Children open this door in the belly of a toy quadcopter each time they change its 14 g cell, so it has to work without tools and stay on the craft. Lengths run back from the hinge axis, heights up from the belly face.
- Hinge: a 1.5 mm steel pin, 1.1 mm below the belly, held in two lugs 8.5 mm apart.
- Opening: from 2.35 to 64 mm behind the axis and 28.8 mm wide, with a seat 0.8 mm up.
- Catch: a ledge at the rear edge, its upper face at height 1.4 mm. Free space for a latch: 57 to 65 mm behind the axis, 10.8 mm wide, up to height 12 mm.
- Opening takes one finger, but no less than 3 N.
- It must swing past 180° to lie clear of the bay.
- 100,000 a year.

The latch flexes at every cell change, so the door is one PP moulding with the spring built in. The plate is 0.8 mm thick and leaves 0.2 mm at its sides.

A barb has to draw back about 0.95 mm to pass the ledge. The ledge lies only 0.6 mm above the door's plate, so a straight finger up from the plate would have no length to bend. I fold the latch into a U instead, 10 mm wide and 1.4 mm thick, which spreads the bend over both legs and the turn. I estimate 3.5 N to open it, to be tested. The outer leg runs on 1.4 mm below the belly as a finger tab.

The plate stops 3 mm short of the hinge axis. A hollow ridge, 8 mm wide with 0.8 mm walls, carries it down to the knuckle and stiffens it lengthwise. The knuckle's bore is 1.7 mm, so it turns freely on the pin.

CAD program (build123d, mm):

```python
"""Battery door. X runs forward, with the hinge's axis at x = 27; Z runs up, with the belly face at z = -18."""

import math
from build123d import *

WALL = 0.8
RIB_DRAFT = 0.6
SHUT_OFF = 3  # draft where steel shuts on steel
BELLY_Z = -18
HINGE_X, KNUCKLE_R, KNUCKLE_WIDTH = 27, 1.9, 8
HINGE_Z = BELLY_Z + WALL - KNUCKLE_R
HINGE_PIN = (1.5, 16)
DOOR_PLAY = 0.2
DOOR_GAP = 3  # between the hinge's axis and the door's plate
SPINE_X = (-27, 15)  # where the door's hollow spine starts, and where it has its full depth
BAY_X = (-37, 24.65)
BAY_WIDTH = 27.2
REBATE = 0.8
LATCH_WIDTH, LATCH_WALL, LATCH_TOP = 10, 1.4, -7
LATCH_LEDGE_Z = -16.6
LATCH_SPREAD = 1
LATCH_BARB = 0.9


def slope(degrees):
    return math.tan(math.radians(degrees))


def block(xs, ys, z0, z1, draft=0, corner=0):
    """A block or pocket that spans xs and ys at z0, and widens by draft on its way to z1."""
    more = max(abs(z1 - z0) * slope(draft), 0)
    length, width = xs[1] - xs[0] + 2 * more, ys[1] - ys[0] + 2 * more
    wide, narrow = (z1, z0) if draft > 0 else (z0, z1)
    with BuildPart() as part:
        with BuildSketch():
            RectangleRounded(length, width, corner + more) if corner else Rectangle(length, width)
        extrude(amount=abs(z1 - z0), taper=abs(draft))
    return Pos(sum(xs) / 2, sum(ys) / 2, wide) * Rot(180 * (narrow < wide), 0, 0) * part.part.solid()


def span(size, middle=0):
    return (middle - size / 2, middle + size / 2)


DOOR_Z = BELLY_Z + WALL  # inner face of the door
LATCH_R = WALL + LATCH_WALL
LATCH_BEND = (BAY_X[0] + 0.4 + LATCH_SPREAD + LATCH_R, LATCH_TOP - LATCH_R)  # centre of the bend of the latch's U
LATCH_FOOT = BELLY_Z - 1.4
BARB_Z = LATCH_LEDGE_Z + DOOR_PLAY


def latch_outline(radius, toe):
    """The U of the latch, seen from the side: a half round with two legs that spread toward the door. Under the barb the outer leg leans by toe."""
    (x, z), reach = LATCH_BEND, radius + LATCH_SPREAD
    with BuildSketch(Plane.XZ) as outline:
        with BuildLine():
            ThreePointArc((x - radius, z), (x, z + radius), (x + radius, z))
            Polyline((x + radius, z), (x + reach, LATCH_FOOT), (x - reach + toe, LATCH_FOOT), (x - reach, BARB_Z), (x - radius, z))
        make_face()
    return outline.sketch


def latch_gap():
    with BuildPart() as gap:
        extrude(latch_outline(WALL, -0.03), amount=LATCH_WIDTH, both=True)
        add(block((2 * BAY_X[0], 0), span(LATCH_WIDTH + 1.6), LATCH_FOOT, LATCH_TOP, -SHUT_OFF), mode=Mode.INTERSECT)
    return gap.part


def knuckle_bore():
    return Solid.make_cylinder((HINGE_PIN[0] + DOOR_PLAY) / 2, KNUCKLE_WIDTH + 2, Plane((HINGE_X, -KNUCKLE_WIDTH / 2 - 1, HINGE_Z), z_dir=(0, 1, 0)))


def door_spine(inset=0):
    """The ridge along the outside of the door that carries it to the knuckle; with inset, the channel in it."""
    low, end = HINGE_Z - KNUCKLE_R + inset, HINGE_X - inset * KNUCKLE_R / WALL
    with BuildPart() as spine:
        with BuildSketch(Plane.XZ):
            Polygon((SPINE_X[0], BELLY_Z + inset), (SPINE_X[1], low), (end, low), (end, DOOR_Z + inset), (SPINE_X[0], DOOR_Z + inset), align=None)
        extrude(amount=KNUCKLE_WIDTH / 2 - inset, both=True)
    return spine.part


with BuildPart() as door:
    # The latch: a U spring with a barb and a finger tab on its outer leg.
    extrude(latch_outline(LATCH_R, 0.03), amount=LATCH_WIDTH / 2, both=True)
    with BuildSketch(Plane.XZ):
        Polygon((BAY_X[0] + 1.2, BARB_Z), (BAY_X[0] + 1.2, BARB_Z + 4), (BAY_X[0] - LATCH_BARB, BARB_Z + 0.4), (BAY_X[0] - LATCH_BARB, BARB_Z), align=None)
    extrude(amount=LATCH_WIDTH / 2, both=True)
    add(block((2 * BAY_X[0], 0), span(LATCH_WIDTH), DOOR_Z, 0, -RIB_DRAFT) + block((2 * BAY_X[0], LATCH_BEND[0]), span(LATCH_WIDTH), DOOR_Z, LATCH_FOOT), mode=Mode.INTERSECT)
    with BuildSketch(Plane.XY.offset(BELLY_Z)):
        with Locations(((BAY_X[0] + DOOR_PLAY + HINGE_X - DOOR_GAP) / 2, 0)):
            RectangleRounded(HINGE_X - DOOR_GAP - BAY_X[0] - DOOR_PLAY, BAY_WIDTH + 2 * (REBATE - DOOR_PLAY), 0.6)
        with Locations((LATCH_BEND[0], 0)):
            Rectangle(LATCH_WIDTH, LATCH_WIDTH + 1.6, align=(Align.MAX, Align.CENTER), mode=Mode.SUBTRACT)
    extrude(amount=WALL)
    add(latch_gap(), mode=Mode.SUBTRACT)
    add(door_spine())
    add(door_spine(WALL), mode=Mode.SUBTRACT)
    with Locations((HINGE_X, 0, HINGE_Z)):
        Cylinder(KNUCKLE_R, KNUCKLE_WIDTH, rotation=(90, 0, 0))
    add(knuckle_bore(), mode=Mode.SUBTRACT)

result = door.part
```
